The cap closes the rear of an inflatable pipe plug, joins its bladder to its core tube and lets in the air; 20,000 are needed a year. Take the face where the bladder's lip (40 mm across) seats as datum, with forwards into the bladder. The bladder's mouth has a 33 mm bore and a 2 mm wall, 9 mm long, under a 7 mm wide band pinched to 36.8 mm bore and centred 5 mm forward. The core tube has an M10 x 1 end that runs from 7 mm behind the datum to a 15 mm shoulder 17 mm forward, with an 8.5 x 1.5 O-ring near that shoulder. An air fitting (M5 x 0.8, 14 mm stud, 4 x 1.5 O-ring under a 9 mm hexagon 2.5 mm thick) seats 7 mm behind the datum, 12 mm off the axis. Inside is air at 40 kPa, the bladder pulls forward with about 115 N, and oil gets everywhere.

Acetal stands oil, takes threads and can be injection moulded, which suits 20,000 a year. The bladder fits on a 33.5 mm spigot with two beads of 34 mm crest under the band. The band leaves 1.4 mm for the 2 mm wall, a squeeze of 30%. Ahead of the band a 35.5 mm collar keeps it and the rubber from sliding off, as the band would leave the rubber only 0.65 mm there. Beads and collar would lock in a plain mould, and slides would leave a seam across the seal, so I mould the spigot plain and turn this seat.

The inside is cored to a 15 mm hub, an 8 mm air post and 1.4 mm ribs, with a 2.8 mm web and 1 degree of draft. The back is dished 2.5 mm, which sinks the fitting's hexagon. Each tapped hole starts with an O-ring gland, and a 1.2 mm lead-in at 20 degrees opens its mouth wider than the ring, so that no square edge cuts it. Past the M5 thread the air port widens to 5.5 mm.

The model, in CadQuery:

```python
"""Cap. z runs forwards from the back of the rim; the datum, where the bladder's lip seats, is at z = CAP_L (9.5 mm)."""

from math import radians, tan
import cadquery as cq

HEX_H = 2.5
AIR_THREAD = 5
CAP_D = 45
CAP_L = 9.5
CAP_CHAMFER = 1.8
PORT_R = 12
CAP_WALL, ROOT_R, DRAFT, HUB_D, HUB_L, RIB_T = 2.8, 0.8, 1, 15, 24, 1.4
PORT_D, PORT_BORE, PORT_BORE_L, CORING_W, CORING_R = 8, 5.5, 9, 2.4, 1
SPIGOT_D, SPIGOT_BORE, BEAD_CREST, BEAD_R, BEADS_AT = 33.5, 30, 34, 1, (13, 16)
SPIGOT_COLLAR, SPIGOT_COLLAR_AT = 35.5, 19.8
CORE_GLAND = 11.1
AIR_GLAND = 6.4
GLAND_L = 2
LEAD_IN = 1.2
LEAD_IN_ANGLE = 20
SPIGOT_END = HEX_H + HUB_L
GLAND_DEPTH = LEAD_IN + GLAND_L
LIP_R = 0.5
CORE_THREAD = 10


def half_section(*points):
    """A sketch of (radius, z) corners, to be revolved about z; a third number rounds that corner."""
    sketch = cq.Sketch().polygon([p[:2] for p in points + points[:1]])
    for r, z, radius in (p for p in points if len(p) == 3):
        sketch = sketch.reset().vertices(cq.selectors.NearestToPointSelector((r, z, 0))).fillet(radius)
    return sketch.reset()


rim, spigot, collar, web, floor = CAP_D / 2, SPIGOT_D / 2, SPIGOT_COLLAR / 2, HEX_H + CAP_WALL, CAP_L - CAP_WALL
dish, lean, flare = rim - CAP_WALL, tan(radians(DRAFT)) * CAP_L, tan(radians(LEAD_IN_ANGLE)) * LEAD_IN

# The back is dished to sink the air fitting's hexagon, and grooved to core the flange, whose flat front seats the bladder
body = cq.Workplane("XZ").placeSketch(half_section(
    (0, HEX_H), (dish - CORING_W, HEX_H), (dish - CORING_W + lean, floor, ROOT_R), (dish - lean, floor, ROOT_R), (dish, 0),
    (rim - CAP_CHAMFER, 0), (rim - lean, CAP_CHAMFER), (rim, CAP_L), (spigot, CAP_L, LIP_R),
    (spigot, SPIGOT_COLLAR_AT - (collar - spigot), ROOT_R), (collar, SPIGOT_COLLAR_AT, ROOT_R),
    (collar, SPIGOT_END - CAP_WALL), (spigot, SPIGOT_END, LIP_R), (0, SPIGOT_END),
)).revolve(360, (0, 0, 0), (0, 1, 0))

# coring between hub, air port and ribs, drawn CORING_R small and offset to round its corners
coring = (
    cq.Sketch()
    .circle(SPIGOT_BORE / 2 - CORING_R)
    .circle(HUB_D / 2 + CORING_R, mode="s")
    .push([(PORT_R, 0)])
    .circle(PORT_D / 2 + CORING_R, mode="s")
    .reset()
    .rect(SPIGOT_D, RIB_T + 2 * CORING_R, mode="s")
    .rect(RIB_T + 2 * CORING_R, SPIGOT_D, mode="s")
)
pocket = (
    cq.Workplane("XY")
    .add(list(coring.reset().wires().vals()))
    .toPending()
    .offset2D(CORING_R)
    .extrude(web - SPIGOT_END, taper=DRAFT)
    .faces("<Z")
    .edges()
    .fillet(CORING_R / 2)
    .translate((0, 0, SPIGOT_END))
)

# sealing beads
beads = (
    cq.Workplane("XZ")
    .pushPoints([(BEAD_CREST / 2 - BEAD_R, z) for z in BEADS_AT])
    .circle(BEAD_R)
    .revolve(360, (0, 0, 0), (0, 1, 0))
)
cap = body.cut(pocket).union(beads)

for mouth, d, gland in (
    (cq.Workplane("XY", origin=(0, 0, SPIGOT_END)), CORE_THREAD, CORE_GLAND),
    (cq.Workplane("YX", origin=(PORT_R, 0, HEX_H)), AIR_THREAD, AIR_GLAND),
):
    # a tapped hole, with a gland and lead-in for its O-ring
    cap = cap.copyWorkplane(mouth).cskHole(gland, gland + 2 * flare, 2 * LEAD_IN_ANGLE, GLAND_DEPTH)
    cap = cap.copyWorkplane(mouth).hole(d)

# the air port is plain beyond the air fitting's stud
cap = (
    cap.copyWorkplane(cq.Workplane("XY", origin=(PORT_R, 0, SPIGOT_END)))
    .circle(PORT_BORE / 2)
    .cutBlind(-PORT_BORE_L, taper=DRAFT)
)

result = cap
```
